We need the stationary core of a small motor that spins a vacuum pump's shaft at 33,000 rpm. On the axis turns a two-pole magnet, 28 mm long and 34 mm across with its sleeve. The shaft can drop 0.15 mm sideways before emergency bearings catch it.

The core sits in an aluminium column with an 82 mm bore, through which it also sheds its heat. The column can reach 100 °C during bake-out, and the core must not come loose.

The winding has three phases, with two coil sides per pole and phase. Each side is 7 turns of eleven 0.5 mm wires. Torque is about 41 V × 11 A / 3,456 rad/s = 0.13 N m.

Eight ways for leads, 7 mm wide, run down the column and must stay open. They are centred 37 mm from the axis, the first at 22.5° and then every 45°. Yearly need: 300.

The field reverses 1,100 times a second, and solid iron would heat up with eddy currents. The core is therefore a bonded stack of 0.2 mm electrical steel. At 24 mm long it needs about 120 sheets, or 36,000 a year, which pays for a stamping die.

Three phases, two poles and two coil sides each make 12 slots. A slot has 39 mm² for 7 × 11 × 0.196 = 15 mm² of copper, a fill of 38%. Its mouth is 2 mm wide, so the wires go in singly.

Teeth are 4.5 mm wide on a 9.1 mm pitch and carry 2.0 times the gap's flux density. Behind the slots at least 8.5 mm of iron remains, which carries 17.4/8.5 = 2.05 times. Neither saturates much before the other.

Eight notches in the rim keep the ways for leads open. Bore and rim are ground: 34.8 mm gives a 0.4 mm gap, and 82.1 mm gives a shrink fit that aluminium's extra growth at 100 °C, about 0.07 mm, doesn't use up.

The model, in CadQuery:

```python
"""Motor core."""

import cadquery as cq

CORE_GRIP = 0.05
MOTOR_H = 24
AIR_GAP = 0.4
STACK_R = 17
STATOR_R = 41
LANE_R, LANE_D, LANES = 37, 7, [22.5 + 45 * k for k in range(8)]  # ways for the leads
SLOTS = 12
TOOTH_W = 4.5
SLOT_FROM = 19.5
SLOT_TO = 25


def stator_blank(outer, stock=0):
    """A ring with a notch in its rim for each bundle of leads; as punched, it has stock for grinding."""
    return (
        cq.Workplane("XY")
        .circle(outer + stock)
        .circle(STACK_R + AIR_GAP - stock)
        .extrude(MOTOR_H)
        .polarArray(LANE_R + 4, LANES[0], 360, len(LANES))
        .slot2D(8 + LANE_D, LANE_D)
        .cutBlind(MOTOR_H)
    )


def slots(count, tooth, inner, outer):
    return (
        cq.Workplane("XY")
        .circle(outer)
        .circle(inner)
        .extrude(MOTOR_H)
        .polarArray((inner + outer) / 2, 180 / count, 360, count)
        .rect(outer - inner + 2, tooth)
        .cutBlind(MOTOR_H)
    )


stock = 0

result = (
    stator_blank(STATOR_R + CORE_GRIP, stock)
    .cut(slots(SLOTS, TOOTH_W, SLOT_FROM, SLOT_TO))
    .polarArray(SLOT_FROM - 1, 0, 360, SLOTS)
    .rect(4, 2)
    .cutBlind(MOTOR_H)
)
```
